We need the upright side of a welded robot stand; each stand has two, so two a year. Take the floor as zero height and the robot's gimbal axis as zero length, forward positive.

The wall stands on a floor plate whose top is at 20 mm. It carries a deck that falls forward at 30 degrees; the deck's underside is at 920 mm height at length −640, and at 568 mm at −30. The wall fills that length. Front and rear walls, 12 mm thick, meet its inner face 15 mm in from its ends.

The robot above puts about 7 kN down on each wall, and 3.5 kN m of bending in the wall's own plane. Movement matters more than strength. The stand is indoors, near splashing water.

The wall is a flat plate of S235, which welds readily, laser-cut to a four-sided outline. It is 610 mm long, and its top edge slopes at 30 degrees, so the deck rests along the whole of it.

At 12 mm thick, the section modulus in the wall's plane is 12 × 610² / 6 = 744,000 mm³. Bending then gives 3.5 million / 744,000 = 4.7 MPa, and the weight adds 7,000 / (12 × 610) = 1 MPa. Both are small, which suits a stand that is there to hold still. The front and rear walls steady the plate near both ends.

There are no holes, tabs or bends: the neighbours are welded to its faces and edges, so the cut outline is all that has to be made. Bare S235 would rust near the water, so the stand is painted once it is welded.

CAD program (build123d, mm):

```python
"""Side wall, drawn lying flat: x is the length from the gimbal axis, y the height above the floor, z the thickness."""

import math
from build123d import *

HEIGHT, LEAN = 1440, 30  # of the gimbal axis above the floor; of the deck from level, in degrees
FLOOR_T = 20
WEDGE_X = (-640, -30)
WALL_T = 12
DECK_DROP = 740
DECK_T = 30


def under_deck(x):
    """Height of the deck's underside."""
    lean = math.radians(LEAN)
    return HEIGHT - (DECK_DROP + DECK_T + x * math.sin(lean)) / math.cos(lean)


rear, front = WEDGE_X
with BuildPart() as wall:
    with BuildSketch():
        Polygon((rear, FLOOR_T), (front, FLOOR_T), (front, under_deck(front)), (rear, under_deck(rear)), align=None)
    extrude(amount=WALL_T)

result = wall.part
```
